In a palm-sized robot servo, a fixed gear pin stands in a glass-filled nylon deck. This part sits between pin and deck, and the lowest gear on the pin runs on top of it.
- Deck: 1.3 mm thick. Heights count from its upper face. Nothing may stand out below it. The hole for this part is moulded, 4.5 mm -0.02/+0.055.
- Pin: 1.5 mm h4, pushed in from above by hand tool, ends level with the deck's underside.
- Gear: its underside runs at 0.2, at up to 3,840 rpm, greased.
- Side load from the pin: 52 N at stall, in either direction.
- The pin's axis must not wander with time.
- 20,000 a year.

Straight in the nylon, the pin would press with 52 / (1.5 × 1.3) = 27 MPa and slowly creep sideways. A brass sleeve 4.6 mm across brings that down to 9 MPa.

It is turned from bar, and its bore is sized with a push broach to 1.5 mm, a push fit for the pin. The outside is knurled, to grip the moulding, and measures 4.58 to 4.61 mm over the knurl, which is 0.025 to 0.13 mm over any hole within its limits. At 4.53 mm, 0.03 mm over the hole's nominal size, it would be too small: the largest hole is 4.555 mm, and there the bush would sit 0.025 mm loose and let the pin's axis wander.

The sleeve is as long as the deck is thick and ends flush below. Its 5.2 mm flange, 0.2 mm thick, lies on the deck. It sets the depth when the bush is pressed in, and gives the gear a brass face to run on at just the right height.

Chamfers of 0.2 mm lead the bush into the deck and the pin into the flange.

The model, in build123d:

```python
"""Deck bush. Its flange lies on the deck, and the lowest gear runs on it.

z = 0 is the deck's underside, so the deck's upper face is at 1.3. DECK_TOP and FIRST_Z (the gear's underside) count from the servo's underside.
"""

from build123d import *

LEAD_IN = 0.3
THIN_LEAD_IN = 0.2
DECK_TOP, DECK_T = 12.0, 1.3
GAP = 0.2  # between faces that pass each other
FIRST_Z = DECK_TOP + GAP
CENTRE_PIN = (1.5, 11.5)
DECK_BUSH_D = 4.5
BUSH_FLANGE_D = 5.2
BUSH_PRESS = 0.095  # the bush is knurled outside, 4.58 to 4.61 over the knurl, and drawn plain at the middle of that
UP = (Align.CENTER, Align.CENTER, Align.MIN)


def top_edges(builder):
    return builder.edges().group_by(Axis.Z)[-1]


def bottom_edges(builder):
    return builder.edges().group_by(Axis.Z)[0]


def rim(builder, d, z):
    """The circular edges of diameter d at height z."""
    circles = builder.edges().filter_by(GeomType.CIRCLE)
    return [e for e in circles if abs(2 * e.radius - d) < 0.01 and abs(e.arc_center.Z - z) < 0.01]


d = DECK_BUSH_D
length = DECK_T
pin_d = CENTRE_PIN[0]
flange_t = FIRST_Z - DECK_TOP

with BuildPart() as sleeve:
    Cylinder((d + BUSH_PRESS) / 2, length, align=UP)
    chamfer(bottom_edges(sleeve) if flange_t else top_edges(sleeve), THIN_LEAD_IN)
    if flange_t:
        with Locations((0, 0, length)):
            Cylinder(BUSH_FLANGE_D / 2, flange_t, align=UP)
    Hole(pin_d / 2)
    chamfer(rim(sleeve, pin_d, length + flange_t if flange_t else 0), THIN_LEAD_IN if flange_t else LEAD_IN)

result = sleeve.part
```
